We need a locating pin for the tube racks of a laboratory sampler. Two pins stand on the tray under each rack, in opposite corners, and bring the rack to the same place each time.

- Tray: stainless sheet, 1.2 thick, with a 3.2 mm hole on the pin's axis, open from below.
- Rack: its two inner walls stand 5.5 from the axis when it is in place. From 4 above the tray, one of them is lined and stands 4.5 from the axis. The rack's floor is 15 above the tray.
- The user may set the rack down up to 4 mm aside; it must then slide home by itself.
- Pushing a full rack loads the pin sideways with up to 30 N at its foot.

Acid drips are normal. Four per machine, 1,600 a year.

The pin has to catch a corner that comes down 4 mm off, so it is a cone: 10 mm across at the foot and 2 mm at the tip. With the wall 5.5 from the axis, the tip still enters at 4.5 aside.

A cylindrical land 2 high has 0.5 to each wall, and gives the final position where the wall is not lined. Above it the cone runs in to the tip at 12, which is 3 under the rack's floor. At a height of 4 its radius is 4.2, so it clears the lined wall by 0.3; that way the rack stops on the cone, before it reaches the land.

I chose 303 because it cuts freely, but the sulphur that makes it do so lets acid drips pit it, most of all in the crevice under its foot. Before it is made, the bar must be changed to 316L, which cuts more slowly but stands the drips. An M3 thread, 5.6 deep, is tapped from below; a screw through the tray clamps it with roughly 1 kN, and friction of a fifth of that holds far more than 30 N. Around the drilled core, 6.6 deep, 1.9 of wall is left.

The model, in CadQuery:

```python
"""Rack pin. Its cone leads in a rack's corner that is set down up to 4 aside."""

import cadquery as cq

PIN_D, PIN_TIP_D, PIN_H, PIN_LAND, PIN_TAP = 10, 2, 12, 2, 5.6


def turned(*outline):
    """A round piece from its half section (radius, z)."""
    return cq.Workplane("XZ").polyline(outline).close().revolve(360, (0, 0, 0), (0, 1, 0))


def tap(d, depth):
    """Blind tapped hole: the thread, and the core hole that runs on under it."""
    pitch = {3: 0.5, 4: 0.7, 5: 0.8, 8: 1.25}[d]
    core, end = d - pitch, depth + 2 * pitch
    return turned(
        (0, 0),
        (d / 2, 0),
        (d / 2, depth),
        (core / 2, depth),
        (core / 2, end),
        (0, end + 0.3 * core),
    )


pin = turned((0, 0), (PIN_D / 2, 0), (PIN_D / 2, PIN_LAND), (PIN_TIP_D / 2, PIN_H), (0, PIN_H))
pin = pin.cut(tap(3, PIN_TAP))

result = pin
```
